A rocker that carries one drive wheel and one castor of a mobile robot turns on this pin.

- Two fixed lugs, each 10 mm thick with a 20 mm reamed bore, stand with their facing sides 68 mm apart.
- Between them is the rocker's tube, 64 mm long, with a plain bush of 20.04 mm bore pressed into each end. Each bush bears over 15 mm, and its flange adds 1.5 mm outside the tube.
- An M5 set screw in each lug can press on the pin from above.
- Motion: 2.5° each way, all day, unlubricated.
- Load: 1,750 N across the pin, shared by both bushes.
- It goes in from the outer side, and must come out on site with hand tools. Up to 10 mm may project beyond either lug.
- 400 a year.

The pin must slide in easily, then stay put while the rocker moves on it. It is turned from C45 to 19.96 mm, which gives 0.04 mm of play in the lugs and 0.08 mm in the bushes, and blackened.

Each bush's load acts about 14.5 mm from the middle of its lug. That bends the pin with 875 × 14.5 = 12.7 N·m, or 16 MPa at this diameter. Pressure in the bush is 875/(20 × 15) = 2.9 MPa. A thinner pin would be strong enough, but the bores set the size.

A 25 × 4 mm head stops it at the outer lug. Beyond the inner lug a groove takes a 20 mm circlip. The grip length is 88.8 mm over 88 mm of lugs and gap, so the ring snaps in without force. A 1 mm chamfer leads the end through four bores. The set screws' points raise burrs where they clamp. On a plain surface, a burr more than 0.04 mm high would jam in the lugs and could score the bushes on its way, and the pin might not come out with hand tools. So two turned grooves run under the screws, each 6 mm wide and 19.4 mm in diameter, with their middles 5.4 mm and 83.4 mm from the underside of the head. That is 0.4 mm past the lugs' middles, half of the pin's end play, so the screws stay clear of the grooves' sides wherever the pin stands. The burrs stay below the surface, which lies 0.28 mm above the grooves' floor, and the screws can still clamp anywhere round. The grooves' edges are bevelled, to slide through the bores. Each lug keeps 3.6 mm of the full diameter to bear on, at 875/(20 × 3.6) = 12 MPa, which is little for steel on steel that stands still.

The part in CadQuery (millimetres):

```python
"""Pivot pin. The groove at its end takes a DIN 471 circlip 20 x 1.2, and the two wide ones take the set screws' points."""

import cadquery as cq

LEAD_IN = 0.5
PIVOT_D = 20
PIVOT_PLAY = 0.8
LUG_T = 10
LUG_GAP = 68
SCREW_GROOVE = (6, 19.4)  # width and diameter; it keeps a set screw's burrs below the surface


def lathe(*corners):
    """Half section about z from corners (diameter, z) or (diameter, z, chamfer)."""
    spots, outline = [cq.Vector(c[0] / 2, c[1]) for c in corners], []
    for k, corner in enumerate(corners):
        if len(corner) == 2:
            outline.append(spots[k])
        else:
            outline += [spots[k] + (spots[j % len(spots)] - spots[k]).normalized() * corner[2] for j in (k - 1, k + 1)]
    return cq.Workplane("XZ").polyline(outline).close()


grip, d = LUG_GAP + 2 * LUG_T + PIVOT_PLAY, PIVOT_D - 0.04
(wide, root), middle = SCREW_GROOVE, (LUG_T + PIVOT_PLAY) / 2  # under the screw, midway in the pin's end play
screw_grooves = [corner for z in (middle, grip - middle)
                 for corner in ((d, z - wide / 2, 0.2), (root, z - wide / 2), (root, z + wide / 2), (d, z + wide / 2, 0.2))]
pin = lathe(
    (0, -4), (25, -4, LEAD_IN), (25, 0), (d, 0),
    *screw_grooves,
    (d, grip), (19, grip), (19, grip + 1.3), (d, grip + 1.3),
    (d, grip + 4, 1), (0, grip + 4),
).revolve(360, (0, 0, 0), (0, 1, 0))

result = pin
```
